- The hand grip of a squat rack's locking pin: turning it tightens a threaded barrel, and pulling it draws the pin.
- Datum: the face of the tube that the barrel is screwed into. The barrel has a hexagon, 17 mm across flats, from 20 to 35 mm out, and ends there.
- The pin's 6 mm stem comes out through the barrel's end and carries an M5 thread from 35 to 42 mm. It must be fixed to the grip for good.
- At rest the grip seats on the barrel's end. It is pulled 12 mm against up to 27 N and should still turn the barrel then.
- The boss around the barrel ends 17 mm out.
- On one tube the pin's axis is only 30 mm above the floor, and fingers must get round the grip.
- 50,000 a year, indoors.

The floor limits the diameter: at 36 mm there are 12 mm left underneath for fingertips. Six ribs give them a hold for turning, and between the ribs the head overhangs the hub by 5.5 mm for pulling.

Inside is a hexagon socket, 17.2 mm across flats, which slides on the barrel. It starts 19 mm out, so at rest it covers the whole hexagon, and after a 12 mm pull 4 mm are still engaged. A 13 mm post in the socket reaches down to 35 mm and seats on the barrel's end.

I mould it in PA6, which is tough enough for knocks. Plastic threads would strip in time, so the post is moulded round a blind brass M5 insert, 7 mm in diameter and 9.5 mm long; the pin is tightened into it with threadlocker. The mould parts under the head, and one core forms the ribs and the socket. All the walls along the pull have draft.

The part in CadQuery (millimetres):

```python
"""Pull knob."""

import math

import cadquery as cq

DRAFT = 0.6
BARREL_END = 35
KNOB_D, KNOB_START, KNOB_END, KNOB_HEAD, KNOB_HUB = 36, 19, 48, 3.5, 25
KNOB_RIBS, KNOB_RIB_D, KNOB_RIB_W, KNOB_RIB_START = 6, 34, 4, 21
SOCKET_AF, KNOB_POST = 17.2, 13
KNOB_FLOOR = KNOB_END - KNOB_HEAD
INSERT_D = 7
INSERT_L = 9.5

under_head = cq.Workplane("XY", origin=(0, 0, KNOB_FLOOR))

knob = under_head.circle(KNOB_D / 2).extrude(KNOB_HEAD, taper=1).faces(">Z").edges().fillet(2)
hub = under_head.circle(KNOB_HUB / 2).extrude(KNOB_START - KNOB_FLOOR, taper=1)
knob = knob.union(hub)

rib_height = KNOB_FLOOR - KNOB_RIB_START
rib_taper = 2 * rib_height * math.tan(math.radians(1))
rib = (
    cq.Workplane("XY", origin=(0, 0, KNOB_RIB_START))
    .slot2D(KNOB_RIB_D - rib_taper, KNOB_RIB_W - rib_taper)
    .workplane(offset=rib_height)
    .slot2D(KNOB_RIB_D, KNOB_RIB_W)
    .loft()
    .faces("<Z")
    .edges()
    .fillet(1.2)
)
for i in range(KNOB_RIBS // 2):
    knob = knob.union(rib.rotate((0, 0, 0), (0, 0, 1), i * 360 / KNOB_RIBS))

# The socket slides on the barrel's hexagon; the post in it takes the insert and seats on the barrel
socket_depth = KNOB_FLOOR - KNOB_START
socket_mouth = SOCKET_AF + 2 * socket_depth * math.tan(math.radians(DRAFT))
socket = (
    cq.Workplane("XY", origin=(0, 0, KNOB_START))
    .polygon(6, socket_mouth / math.cos(math.radians(30)))
    .workplane(offset=socket_depth)
    .polygon(6, SOCKET_AF / math.cos(math.radians(30)))
    .loft(ruled=True)
)
post = under_head.circle(KNOB_POST / 2).extrude(BARREL_END - KNOB_FLOOR, taper=1)
insert = cq.Workplane("XY", origin=(0, 0, BARREL_END)).circle(INSERT_D / 2).extrude(INSERT_L)
knob = knob.cut(socket).union(post).cut(insert)

result = knob
```
